- A plate between a drone motor and the controller cover below it. It carries the motor and sets how hard the motor's plug presses on its seal.
- Datum: the motor's axis, on the cover's flat top.
- The motor's base is 76 mm across, with four M4 threads at (±22.5, ±22.5). Its screws come from below.
- The plug reaches 1.2 mm below the base. The seal's lip stands 1 mm above the cover, 11.6 × 27.6 mm, centred at x = 27 with its length across. It should be squeezed by 0.2 mm.
- M3 threads in the housing at (38.5, ±22.5) hold the plate while the motor is off.
- Room: x = -56 to 46, y = ±30.
- The motor lifts with 216 N.
- Rain, pesticide.
- Yearly need: 4,000.

Thickness is what matters here. The plug and the lip together need 1.2 + 1.0 mm, less 0.2 mm of squeeze, so the plate is 2.0 mm thick. Rolled sheet holds that closely without machining.

5052-H32 resists corrosion, and anodising adds to that. The motor's screws clamp the plate flat between the base and the cover, so it works in compression and needs no ribs or bends. A laser-cut blank is enough.

The plate is 99 × 56 mm. The opening for the plug is 13 × 29 mm, which clears the seal's lip by 0.7 mm all round; a tighter one could pinch the lip as the plate goes on. The motor's holes are 4.3 mm. The two M3 screws sit outside the motor's base, so the plate stays in place when the motor is changed.

The part in build123d (millimetres):

```python
"""Pod lid."""

import functools
from build123d import *

POD_END = 44
MOTOR_SCREWS = [(x, y) for x in (-22.5, 22.5) for y in (22.5, -22.5)]
MOTOR_SCREW_HOLE = 4.3
HOUSING_HALF = 28
LID_FROM = -55
LID_T = 2
LID_SCREWS = ((38.5, 22.5), (38.5, -22.5))
PHASE_X, PHASE_PITCH, PHASE_SLOT = 27, 8, 10  # the motor plugs into its speed controller


def outline(corners, radius=0, plane=Plane.XY):
    with BuildSketch() as sketch:
        Polygon(*corners, align=None)
        if radius:
            fillet(sketch.vertices(), radius)
    return plane * sketch.sketch


def box_corners(x0, x1, y0, y1):
    return [(x0, y0), (x1, y0), (x1, y1), (x0, y1)]


def phase_slot(width=PHASE_SLOT):
    with BuildSketch() as slot, Locations((PHASE_X, 0)):
        SlotCenterToCenter(2 * PHASE_PITCH, width, rotation=90)
    return slot.sketch


@functools.cache
def make_pod_lid():
    with BuildPart() as lid:
        extrude(outline(box_corners(LID_FROM, POD_END, -HOUSING_HALF, HOUSING_HALF), 5), LID_T)
        with BuildSketch():
            with Locations(*MOTOR_SCREWS):
                Circle(MOTOR_SCREW_HOLE / 2)
            with Locations(*LID_SCREWS):
                Circle(3.4 / 2)
            add(phase_slot(PHASE_SLOT + 3))
        extrude(amount=LID_T, mode=Mode.SUBTRACT)
    return lid.part


result = make_pod_lid()
```
